A bevel gear is needed in a robot's wrist, 1,200 a year, to take the drive for the tool flange round a right angle. Its mate is an 11-tooth pinion of module 1.5 with an 8 mm face, a 25° pressure angle and stub teeth, 0.8 module above the pitch cone and 1.0 below, and the ratio is 11:46. From the point where the two axes cross, the gear's own 12 mm shaft runs outward and ends at 12.5 mm, with a 4 × 4 × 10 mm key and a threaded end; a shim at 0.5 mm sets the gear's place. The gear turns in a 70.5 mm bore, which narrows to 60 mm at 14.5 mm from the crossing. It passes 13.4 Nm at peak and runs in grease.

The ratio asks for 46 teeth, which makes the gear 69.6 mm across the tips, and so it turns in its bore with just under 0.5 mm all round.

At the middle of the face the tooth force is 13.4 / 0.0306 = 440 N, with a root stress of about 170 MPa. Case-hardened 16MnCr5 is chosen for wear more than for strength.

The blank is turned and broached, and the straight teeth are then milled, which needs no bevel gear generator. After hardening, the bore is ground for a light press fit, and the flanks are lapped together with the pinion's.

The hub faces the crossing point, is 22 mm across, and rests on the shim, so shims alone set the mesh. It leaves 3.3 mm over the keyway. The back face lies 13 mm out, half a millimetre beyond the shaft's end, and a washer and screw there pull the gear tight against the shim.

The model, in build123d:

```python
"""Cross wheel. The origin is the point where the two axes cross, and the gear's shaft runs outward along -z."""

import math
from collections import namedtuple
from build123d import *

DRAFT = 2
LEAD_IN = 0.5
K6 = 0.01
LIGHT_PRESS = 0.02
SHIM = 1


def polar(radius, angle, about=(0, 0)):
    return (about[0] + radius * math.cos(math.radians(angle)), about[1] + radius * math.sin(math.radians(angle)))


def inset(discs, by):
    return [(x, y, r - by) for x, y, r in discs]


class Stage(namedtuple("Stage", "module pinion wheel shift", defaults=(0,))):
    centres = property(lambda s: s.module * (s.pinion + s.wheel) / 2)
    ratio = property(lambda s: s.wheel / s.pinion)
    pinion_d = property(lambda s: s.module * (s.pinion + 2 + 2 * s.shift))
    wheel_d = property(lambda s: s.module * (s.wheel + 2 - 2 * s.shift))


CHEEK_BEVEL = Stage(1.5, 11, 46)
BACKLASH = 0.02  # off each tooth, in modules, which clears what hardening leaves; the flanks are lapped in pairs, and not ground
BEVEL_ANGLE, BEVEL_TIP, BEVEL_ROOT = 25, 0.8, 1.0  # stub teeth: pressure angle, addendum and dedendum in modules
DRIVE_X = 31.5  # from the middle of the wrist out to the point where the two axes cross
TRUNNION_END = 31


def tangents(discs):
    """The arcs of a band stretched round discs (x, y, r): x, y, r, first and last angle."""
    outmost = [max(discs, key=lambda d: d[0] * math.cos(a) + d[1] * math.sin(a) + d[2]) for a in (math.radians(k / 2 + 0.2) for k in range(720))]
    rim = [d for k, d in enumerate(outmost) if d != outmost[k - 1]]
    turns = [math.degrees(math.atan2(b[1] - a[1], b[0] - a[0]) - math.acos((a[2] - b[2]) / math.dist(a[:2], b[:2]))) for a, b in zip(rim, rim[1:] + rim[:1])]
    return [(*d, turns[k - 1], turns[k - 1] + (turns[k] - turns[k - 1]) % 360) for k, d in enumerate(rim)]


def band(discs, z=0):
    """That band as a wire at height z."""
    if len(discs) == 1:
        return Wire.make_circle(discs[0][2], Plane((*discs[0][:2], z)))
    arcs = [[(*polar(r, a, (x, y)), z) for a in (a0, (a0 + a1) / 2, a1)] for x, y, r, a0, a1 in tangents(discs)]
    return Wire([e for arc, after in zip(arcs, arcs[1:] + arcs[:1]) for e in (Edge.make_three_point_arc(*arc), Edge.make_line(arc[2], after[0]))])


def pad(plane, discs, foot, top, edge=0, draft=DRAFT):
    """A boss on the band round the discs, drafted from foot to top, its top edge rounded."""
    if draft:
        solid = Solid.make_loft([band(discs, foot), band(inset(discs, abs(top - foot) * math.tan(math.radians(draft))), top)], ruled=True)
    else:
        solid = Solid.extrude(Face(band(discs, foot)), (0, 0, top - foot))
    if edge:
        solid = solid.fillet(edge, solid.edges().filter_by_position(Axis.Z, top - 0.01, top + 0.01))
    return plane * solid


def spun(points, edge=0):
    """A solid of revolution about z through (radius, z); edge rounds the corners that are off the axis."""
    face = Face(Wire.make_polygon([(r, 0, z) for r, z in points]))
    if edge:
        face = face.fillet_2d(edge, [v for v in face.vertices() if v.X > 0])
    return Solid.revolve(face, 360, Axis.Z)


def cut_section(cut):
    """Radius and depth along the wall of a round feature."""
    r, deep, point = cut.d / 2, abs(cut.top - cut.floor), math.tan(math.radians(20))
    if cut.kind == "tap":
        core, deep = r - cut.pitch / 2, deep + 2 * cut.pitch * cut.through
        spare = (0.5 if cut.through else 2) * cut.pitch
        return [(r, 0), (r, deep), (core, deep), (core, deep + spare), (0, deep + spare + core * point)]
    if cut.kind == "ream" and not cut.through:
        return [(r, 0), (r, deep), (r - 0.1, deep), (r - 0.1, deep + 1), (0, deep + 1 + (r - 0.1) * point)]
    if cut.kind == "seat":
        return [(r + LEAD_IN, 0), (r, LEAD_IN), (r, deep), (0, deep)]
    if cut.kind == "lead":
        return [(r + LEAD_IN, 0), (r, LEAD_IN), (0, LEAD_IN)]
    return [(r, 0), (r, deep), (0, deep + r * point * (cut.kind in ("drill", "ream")))]


def cut_solids(cut):
    if cut.kind in ("face", "pocket", "slit"):
        return [pad(cut.plane, cut.spots, cut.floor, cut.top, draft=0)]
    if cut.kind == "spigot":  # a ring round a pilot
        return [cut.plane * spun([(cut.cored / 2, cut.top), (cut.cored / 2, cut.floor), (cut.d / 2, cut.floor), (cut.d / 2, cut.top)])]
    way = math.copysign(1, cut.floor - cut.top)
    tool = spun([(0, cut.top), *((r, cut.top + way * z) for r, z in cut_section(cut))])
    return [cut.plane * Pos(*spot) * tool for spot in cut.spots]


def machine(cuts):
    for cut in cuts:
        add(cut_solids(cut), mode=Mode.SUBTRACT)


Turned = namedtuple("Turned", "start outside inside threads", defaults=((), ()))


def contour(start, steps, way):
    """(radius, z) along the outside (way 1) or the bore (way -1), with its outer corners chamfered."""
    points = [(steps[0][0] / 2 - 9 * way, start)]
    for step in steps:
        points += [(step[0] / 2, points[-1][1]), (step[-2] / 2, step[-1])]
    points = [p for k, p in enumerate(points) if p != points[k - 1]] + [(points[-1][0] - 9 * way, points[-1][1])]
    out = []
    for a, (r, z), b in zip(points, points[1:], points[2:]):
        if r and a[1] == z and b[0] == r and way * (r - a[0]) > 0.9:
            out += [(r - way * LEAD_IN, z), (r, z + LEAD_IN)]
        elif r and b[1] == z and a[0] == r and way * (r - b[0]) > 0.9:
            out += [(r, z - LEAD_IN), (r - way * LEAD_IN, z)]
        else:
            out.append((r, z))
    return [p for k, p in enumerate(out) if p != out[k - 1]]


def turn(piece):
    inside = contour(piece.start, piece.inside, -1) if piece.inside else [(0, piece.start), (0, piece.outside[-1][-1])]
    add(spun(contour(piece.start, piece.outside, 1) + inside[::-1]))


class Key(namedtuple("Key", "shaft width height depth length at")):
    floor = property(lambda k: k.shaft / 2 - k.depth)
    roof = property(lambda k: k.floor + k.height + 0.2)


def keyway(key):
    add(Solid.make_box(key.roof, key.width, 600, Plane((0, -key.width / 2, -300))), mode=Mode.SUBTRACT)


def half_tooth(module, count, radius, pressure, shift=0):
    """Half the angle that an involute tooth spans at a radius."""
    base = module * count / 2 * math.cos(math.radians(pressure))
    involute = lambda a: math.tan(a) - a
    thickness = math.pi / 2 + 2 * shift * math.tan(math.radians(pressure)) - BACKLASH
    return math.degrees(thickness / count + involute(math.radians(pressure)) - involute(math.acos(min(1, base / radius))))


class Bevel(namedtuple("Bevel", "module count mate face")):
    cone = property(lambda b: math.atan2(b.count, b.mate))
    reach = property(lambda b: b.module * math.hypot(b.count, b.mate) / 2)

    def point(self, along, height):
        """(radius, z) at a distance from the apex, so many modules above the pitch cone."""
        rise = height * self.module * along / self.reach
        return (along * math.sin(self.cone) + rise * math.cos(self.cone), rise * math.sin(self.cone) - along * math.cos(self.cone))

    def crown(self):
        """The blank's outline over the teeth, from toe to heel."""
        toe, heel = self.point(self.reach - self.face, BEVEL_TIP), self.point(self.reach, BEVEL_TIP)
        return [toe, heel, (heel[0], self.point(self.reach, -BEVEL_ROOT - 0.3)[1])]

    def flank(self, steps=2):
        """(half width of the gap, height above the pitch cone) at the heel, from root to tip; two arcs of so many steps each."""
        count = self.count / math.cos(self.cone)
        pitch, waist, top = self.module * count / 2, -0.35, BEVEL_TIP + 0.2
        heights = [low + (high - low) * k / steps for low, high in ((-BEVEL_ROOT, waist), (waist, top)) for k in range(steps)] + [top]
        radii = [pitch + h * self.module for h in heights]
        return [(y, x - pitch) for x, y in (polar(r, 180 / count - half_tooth(self.module, count, r, BEVEL_ANGLE)) for r in radii)]


def bevel_teeth(gear):
    """Cuts the gaps; a gap lies on +x. Each flank is two arcs on the involute."""
    flank = gear.flank()
    flank.append((flank[-1][0], flank[-1][1] + gear.module / 2))
    ends = []
    for s in (gear.reach - gear.face - 2.5, gear.reach + 3.5):
        a, b = ([(gear.point(s, h / gear.module)[0], side * w * s / gear.reach, gear.point(s, h / gear.module)[1]) for w, h in flank[::side]] for side in (1, -1))
        ends.append(Wire([Edge.make_three_point_arc(*a[:3]), Edge.make_three_point_arc(*a[2:5]), Edge.make_line(a[4], a[5]), Edge.make_line(a[5], b[0]),
                          Edge.make_line(b[0], b[1]), Edge.make_three_point_arc(*b[1:4]), Edge.make_three_point_arc(*b[3:]), Edge.make_line(b[5], a[0])]))
    gap = Solid.make_loft(ends, ruled=True)
    add([gap.rotate(Axis.Z, 360 * k / gear.count) for k in range(gear.count)], mode=Mode.SUBTRACT)


CROSS_KEY = Key(12, 4, 4, 2.5, 10, -37.5)
CHEEK_WHEEL = Bevel(CHEEK_BEVEL.module, CHEEK_BEVEL.wheel, CHEEK_BEVEL.pinion, 8)


def crown_steps(gear, most=math.inf):
    """most: the diameter to which the tips are turned off at the heel."""
    toe, heel, _ = gear.crown()
    r = min(heel[0], most / 2)
    return [(2 * r, heel[1] + (toe[1] - heel[1]) * (heel[0] - r) / (heel[0] - toe[0])), (2 * r, 2 * toe[0], toe[1])]


WHEEL_BACK = -13
CROSS_WHEEL = Turned(WHEEL_BACK, [*crown_steps(CHEEK_WHEEL), (22, DRIVE_X - TRUNNION_END - SHIM)], [(12 + K6 - LIGHT_PRESS, DRIVE_X - TRUNNION_END - SHIM)])
piece = CROSS_WHEEL
gear = CHEEK_WHEEL
cuts = ()
key = CROSS_KEY

with BuildPart() as bevel:
    turn(piece)
    machine(cuts)
    if key:
        keyway(key)
    bevel_teeth(gear)

result = bevel.part
```
